A part for the head of a toy robot whose eyes are drawn with 112 small lamps. It keeps each lamp's light apart and sets the lamp board's distance.

- Datum: the inner face of the clear window, 58 x 33 mm. The frame's pocket around it is 58.3 x 33.3 mm.
- Lamps: two fields, centred 12 mm left and right of the middle, each 7 across and 8 high at 3 mm pitch.
- A blue light guide, 45 x 24 x 1 mm, lies behind this part. It has a pip for each lamp, 1.65 mm thick and 1.1 mm high, that points to the window, and four feet that stand on the board.
- The board, 54 x 32 x 1.2 mm, has its front face 3.6 mm behind the datum. Two 2 mm holes locate it, at (-24.5, -7.5) and (24.5, 7.5) mm from the middle.
- Posts of the head's shell press on the board from behind.
- Unlit dots should disappear behind the window.
- 50,000 a year.

The part has to be dark, flat and full of holes, so I mould it in black ABS: a 1.2 mm plate of 58 x 33 mm that fills the frame's pocket.

Each lamp has a 2 mm hole. The guide's 1.65 mm pip enters it with at least 0.175 mm all round and ends 0.1 to 0.2 mm short of the window. At 3 mm pitch, at least 0.96 mm of black plastic stays between holes, but it parts the light only inside the plate. Behind it lie the guide's 1 mm sheet and 1.4 mm of room, and if that stayed open, a lamp would also light the pips next to its own. So I ask the guide's designer for a black grid 1.3 mm thick, with a 2 mm hole for each lamp, to fill that room in place of the guide's feet. It is 51.3 x 24 mm, which leaves 0.1 mm to the rim at each end, and a notch in each end, 3.2 mm wide and 2.8 mm deep, fits round this part's post there. The guide must be of clear blue plastic, not milky. Light then leans by at most 42 degrees in its sheet, so it spreads by 0.9 mm and ends 1.9 mm from the lamp's middle, and the next pip starts at 2.2 mm.

Board and grid can each shift by 0.1 mm. I therefore ask the board's designer for lamps that stay, with their solder, within a circle of 1.6 mm, and for nothing else that stands up under the grid.

Behind a clear window unlit dots would show, because the blue pips end right behind it. So I ask the window's designer to tint it grey, to pass about 30% of the light. Room light crosses it twice, so that at most 9% comes back from the pips. Being blue, they return no more than about a third of what reaches them, which leaves 3%. The window's front face alone mirrors 5%, and unlit dots are lost in that. Lit dots keep only 30% too, so the lamps must give 3.3 times the light that is wanted in front.

A rim, about 1.1 mm thick at its end, runs back from the plate to 3.6 mm behind the window. The board rests on it, so the shell's posts clamp board and mask together, and guide and lamps keep their room. Two 3 mm posts reach the same height. Their 1.8 mm tips enter the board's holes and line the lamps up with the dots.

The mould parts at the front face. One half forms the rim, with 2 degrees of draft, and carries a pin for each of the 112 holes. The rim's draft doesn't ease the holes off their pins, so they have 1 degree of their own, from 2 mm at the front face to 2.04 mm at the back of the plate.

The part in FreeCAD (millimetres):

```python
"""Face mask. Black plate with a hole for each dot; its rim spaces the board and its two pegs locate it."""

import math
import FreeCAD as App
import Part
from FreeCAD import Vector

DRAFT = 0.7
BEZEL_DEEP = 1.5
WINDOW_WIDE, WINDOW_HIGH, WINDOW_THICK = 58, 33, 1
MASK_THICK = 1.2
FACE_BOARD_WIDE, FACE_BOARD_HIGH, FACE_BOARD_THICK, FACE_BOARD_Z = 54, 32, 1.2, -6.1
FACE_PEGS = [(-24.5, -7.5), (24.5, 7.5)]
DOT_HOLE = 2
DOT_PITCH = 3
EYE_X = 12
EYE_COLUMNS = 7
EYE_ROWS = 8
DOTS = [(s * EYE_X + (column - (EYE_COLUMNS - 1) / 2) * DOT_PITCH, ((EYE_ROWS - 1) / 2 - row) * DOT_PITCH)
        for s in (1, -1) for row in range(EYE_ROWS) for column in range(EYE_COLUMNS)]


def rounded(wide, long, z, corner):
    """The outline of a rectangle with round corners at height z."""
    x, y = wide / 2 - corner, long / 2 - corner
    arcs = [Part.makeCircle(corner, Vector(cx, cy, z), Vector(0, 0, 1), angle, angle + 90)
            for cx, cy, angle in ((x, y, 0), (-x, y, 90), (-x, -y, 180), (x, -y, 270))]
    edges = []
    for arc, following in zip(arcs, arcs[1:] + arcs[:1]):
        edges += [arc, Part.makeLine(arc.Vertexes[-1].Point, following.Vertexes[0].Point)]
    return Part.Wire(edges)


def drafted(wide, long, z0, z1, corner, draft=DRAFT):
    """A block of that size at z0, which narrows toward z1."""
    less = 2 * abs(z1 - z0) * math.tan(math.radians(draft))
    return Part.makeLoft([rounded(wide, long, z0, corner),
                          rounded(wide - less, long - less, z1, corner - less / 2)], True, True)


def post(across, z0, z1, draft=DRAFT):
    """A round boss or core of that diameter at z0, which narrows toward z1 below it."""
    end = across / 2 - (z0 - z1) * math.tan(math.radians(draft))
    return Part.makeCone(end, across / 2, z0 - z1, Vector(0, 0, z1))


MASK_Z = -BEZEL_DEEP - WINDOW_THICK

deep = FACE_BOARD_Z - MASK_Z
mask = drafted(WINDOW_WIDE, WINDOW_HIGH, 0, -MASK_THICK, 1, draft=2)
mask = mask.fuse(drafted(FACE_BOARD_WIDE, FACE_BOARD_HIGH, -MASK_THICK, deep, 1, draft=2))
mask = mask.cut(drafted(FACE_BOARD_WIDE - 2.4, FACE_BOARD_HIGH - 2.4, deep, -MASK_THICK, 0.5, draft=2))

# each hole widens toward the back, so that it comes off its pin in the mould
hole = post(DOT_HOLE, 0, -MASK_THICK, -1)
mask = mask.cut([hole.translated(Vector(x, y, 0)) for x, y in DOTS])

pegs = []
for x, y in FACE_PEGS:
    turn = 0 if x > 0 else 180  # the seam goes into the rim, so that the side of the boss stays one face
    for part in (post(3, -MASK_THICK, deep), post(1.8, deep, deep - FACE_BOARD_THICK)):
        pegs.append(part.rotated(Vector(0, 0, 0), Vector(0, 0, 1), turn).translated(Vector(x, y, 0)))
mask = mask.fuse(pegs).removeSplitter()

result = mask
Part.show(result)
```
